A plain bearing is needed for the front end of a gripper jaw's shaft. The housing is aluminium, and only 1.5 mm of it remains beside the seat. Depths are from the housing's front face.

- Seat 7 H7, from 0.8 to 10 mm deep; in front of it the housing has a lip with a 6.3 mm hole.
- Behind the seat, at 10 mm, the jaw swings past. The bush must not touch it.
- Shaft: hardened and ground, 5.97 mm.
- Side load 1.0 kN, swinging 92° in half a second.
- It must stay put from 5 to 60 °C without glue.
- It is pushed in from the jaw's side.
- Greased once, for 3 million cycles. Yearly number: 2,000.

Half a millimetre of wall is all that fits between shaft and seat, so the bush is solid phosphor bronze, turned and reamed. Over 9.1 mm of length the load makes 18 MPa. That length leaves 0.1 mm to the jaw's side of the wall.

The fit needs the most care. The outside is 7.03 h6, which gives 0.006 to 0.030 mm of press in the H7 seat. Aluminium grows more than bronze, but over 40 degrees that takes only about 0.0015 mm, so even the loosest pair stays tight. More press would load the thin housing wall.

Pressing closes the bore by about 0.02 mm. It is therefore reamed to 6.03 mm beforehand and ends up with 0.04 mm of play on the shaft, with no reaming in the housing. A taper 0.6 mm long on the leading end starts the bush straight.

The part in OpenSCAD (millimetres):

```openscad
// Pivot bush. z = 0 is its end at the jaw, 9.9 mm behind the housing's front face; z runs forward, to the lip.

$fn = 96;
eps = 0.01;

DEPTH = 34;
BURR = 0.15;
SLOT_W = 14;
WALL = (DEPTH - SLOT_W) / 2;
PIVOT_D = 6;
BEARING_OD = 7;
// the bores are reamed oversize: pressing closes them by 0.02, which leaves the shaft 0.04 of play
BEARING_PRESS = 0.03;
BEARING_OVER = 0.03;
BEARING_LEAD = 0.6;
BEARING_TAPER = 0.15;
LIP_T = 0.8;
BEARING_L = WALL - LIP_T - 0.1;

// A hole with a chamfered mouth, down from z = 0.
module sunk_hole(d, depth, edge) {
    translate([0, 0, -depth])
        cylinder(h = depth + eps, d = d);
    translate([0, 0, -edge])
        cylinder(h = edge + eps, r1 = d / 2, r2 = d / 2 + edge + eps);
}

// A bush on z = 0, with its two lead-ins at the top.
module bearing_shell(bore, length) {
    outside = (BEARING_OD + BEARING_PRESS) / 2;
    difference() {
        union() {
            cylinder(h = length - BEARING_LEAD, r = outside);
            translate([0, 0, length - BEARING_LEAD])
                cylinder(h = BEARING_LEAD, r1 = outside, r2 = outside - BEARING_TAPER);
        }
        translate([0, 0, length])
            sunk_hole(bore + BEARING_OVER, length + eps, BURR);
    }
}

bearing_shell(PIVOT_D, BEARING_L);
```
